The bridge of a gantry robot stands on its driven carriage through this bracket. Please keep it light, since it moves.

Origin: on the carriage plate's flat top, above the rail's centre line, in the plane of the beam's back face. x points inwards, y to the rear, z up.

The plate reaches ±37.5 in x and ±42 in y. It has M5 threads at x ±19, y ±34 and two 4 mm dowels at x 0, y ±34, standing 6 mm high.

The beam lies in front of y = 0, but for a lip that reaches back to y 21 from z 98 up; its underside is at z 20, its outer end at x −37.5. It has M6 threads at x ±23.5, z 35 and 83, for bolts from behind.

A 9 mm cable passes behind the beam; a motor lead comes round its end at about x −85. Both need an M4 clip.

Loads: 120 N down, 20 N m tipping forwards, 35 N m about the vertical. 300 a year.

Seen from the side, the shape is an angle with a ledge, the same all along x. That suits an extrusion in 6063-T6: five hollows make it light at no cost in machining. It is cut 122 mm long, so that its outer end reaches x −84.5, where the lead's clip is screwed on.

The foot is 10 mm thick and 83 long. Tipping forwards, it pivots on its toe, 75 mm from the rear screws: 20,000 / 75 = 270 N on two M5.

The upright is 95 mm high and ends 3 mm below the beam's lip. Its hollows leave solid webs at z 35 and 83, so the beam's bolts squeeze metal and not a void. Only narrow pads at those heights touch the beam's back; the rest stands back 1.5 mm. Foot and pads are milled square to each other, and the ledge at z 20 carries the beam while it is bolted.

One dowel enters a hole, the other a slot.

CAD program (CadQuery, mm):

```python
"""Left bracket. Here x counts from the middle of its length, 23.5 mm outside the rail's centre line; y and z are the brief's."""

import math
import cadquery as cq

PITCH = {2.5: 0.45, 3: 0.5, 4: 0.7, 5: 0.8, 6: 1.0}
CLEAR = {2.5: 2.9, 3: 3.4, 4: 4.5, 5: 5.5, 6: 6.6}
DRILL_ANGLE, LEAD_IN = 140, 0.5
THREAD_RUN_OUT = 3  # pitches
EASY = 0.02
DOWEL_DEEP, DOWEL_SLOT = 6, 2  # how far a dowel stands in each piece; the run of the slot that the second of a pair enters
SLIDE_W = 75
TABLE_H = 66
FOOT_GAUGE = 48
RAIL_SPAN = 700
SPACER_T = 10
FOOT_ROWS = 68
BRACKET_W, BRACKET_H, BRACKET_FOOT, BRACKET_LEDGE, BOLT_PITCH = 122, 95, 10, 20, 47
BRACKET_TOE, BRACKET_HEEL, BRACKET_BASE, BRACKET_NECK, BRACKET_PAD = -41, 42, 26, 18, 1.5
DRIVEN_GAUGE = 38
BEAM_UNDER = -39
BRACKET_Z = TABLE_H + SPACER_T
BEAM_Z = BRACKET_Z + BRACKET_LEDGE - BEAM_UNDER
BRACKET_X = (RAIL_SPAN - SLIDE_W + BRACKET_W) / 2
OVER_RAIL = BRACKET_X - RAIL_SPAN / 2


def pair(gauge, middle=0):
    return [middle - gauge / 2, middle + gauge / 2]


def outline(points):
    """A face through (a, b) corners; (a, b, r) rounds that corner."""
    corner_points = [p[:2] for p in points]
    sketch = cq.Sketch().polygon(corner_points + corner_points[:1])
    for a, b, r in [p for p in points if len(p) == 3]:
        sketch = sketch.reset().vertices(cq.selectors.NearestToPointSelector((a, b, 0))).fillet(r)
    return sketch.reset()


def corners(a0, a1, b0, b1, *r):
    return [(a0, b0, *r), (a1, b0, *r), (a1, b1, *r), (a0, b1, *r)]


def along_x(points, x0, x1):
    return cq.Workplane("YZ", origin=(x0, 0, 0)).placeSketch(outline(points)).extrude(x1 - x0)


def point_height(d):
    return d / 2 / math.tan(math.radians(DRILL_ANGLE / 2))


def tapped(d, depth):
    """A tapped hole that runs from the origin along +x."""
    core, deep = d - PITCH[d], depth + THREAD_RUN_OUT * PITCH[d]
    return (
        cq.Workplane("XY")
        .polyline([
            (0, 0), (0, d / 2), (depth, d / 2), (depth, core / 2),
            (deep, core / 2), (deep + point_height(core), 0)])
        .close()
        .revolve(360, (0, 0, 0), (1, 0, 0))
    )


LOW_BOLT, HIGH_BOLT = pair(FOOT_GAUGE, BEAM_Z - BRACKET_Z)
BRACKET_SECTION = [
    (BRACKET_TOE, 0, 0.5), (BRACKET_HEEL, 0, 0.5), (BRACKET_HEEL, BRACKET_FOOT, 0.5), (BRACKET_BASE, BRACKET_FOOT, 1), (BRACKET_BASE, 42, 3), (BRACKET_NECK, 56, 3),
    (BRACKET_NECK, BRACKET_H, 1.5), (BRACKET_PAD, BRACKET_H, 1.5), (BRACKET_PAD, HIGH_BOLT + 6.5), (0, HIGH_BOLT + 5), (0, HIGH_BOLT - 6), (BRACKET_PAD, HIGH_BOLT - 7.5),
    (BRACKET_PAD, LOW_BOLT + 6.5), (0, LOW_BOLT + 5), (0, LOW_BOLT - 6), (BRACKET_PAD, LOW_BOLT - 7.5), (BRACKET_PAD, BRACKET_LEDGE, 1), (-13, BRACKET_LEDGE, 2),
    (-27, BRACKET_FOOT, 2), (BRACKET_TOE, BRACKET_FOOT, 0.5)]
BRACKET_VOIDS = [
    corners(5, 14.5, 61, 77, 2), [(5, 41, 2), (22, 41, 1.5), (14.5, 57, 2), (5, 57, 2)], corners(5, 22, 4, 28, 2),
    [(-21, 4, 2), (1.5, 4, 2), (1.5, 16, 2), (-11.5, 16, 2), (-21, 9.5, 2)], corners(7.5, 11.5, 88.5, 92.5, 1.5)]

angle = along_x(BRACKET_SECTION, *pair(BRACKET_W))
for void in BRACKET_VOIDS:
    angle = angle.cut(along_x(void, *pair(BRACKET_W)))

# foot screws
foot = (
    cq.Workplane("XY")
    .pushPoints([(x, y) for x in pair(DRIVEN_GAUGE, OVER_RAIL) for y in pair(FOOT_ROWS)])
    .circle(CLEAR[5] / 2)
    .extrude(BRACKET_FOOT)
)

# dowel hole, with its lead-in
dowel_r = (4 + EASY) / 2
dowel = (
    cq.Workplane("XZ", origin=(OVER_RAIL, FOOT_ROWS / 2, 0))
    .polyline([(0, 0), (dowel_r + LEAD_IN, 0), (dowel_r, LEAD_IN), (dowel_r, BRACKET_FOOT), (0, BRACKET_FOOT)])
    .close()
    .revolve(360, (0, 0, 0), (0, 1, 0))
)

# dowel slot
slot = (
    cq.Workplane("XY", origin=(OVER_RAIL, -FOOT_ROWS / 2, 0))
    .slot2D(DOWEL_SLOT + 4 + EASY, 4 + EASY, 90)
    .extrude(DOWEL_DEEP + 1)
)

# lower and upper beam bolts
bolts = (
    cq.Workplane("XZ")
    .pushPoints([(x, z) for x in (0, BOLT_PITCH) for z in (LOW_BOLT, HIGH_BOLT)])
    .circle(CLEAR[6] / 2)
    .extrude(-BRACKET_BASE)
)

# lead clip thread and cable clip thread
lead = tapped(4, 8).translate((-BRACKET_W / 2, BRACKET_BASE / 2, LOW_BOLT))
clip = tapped(4, 8).rotate((0, 0, 0), (0, 0, 1), -90).translate((OVER_RAIL, BRACKET_BASE, LOW_BOLT))

result = angle.cut(foot).cut(dowel).cut(slot).cut(bolts).cut(lead).cut(clip)
```
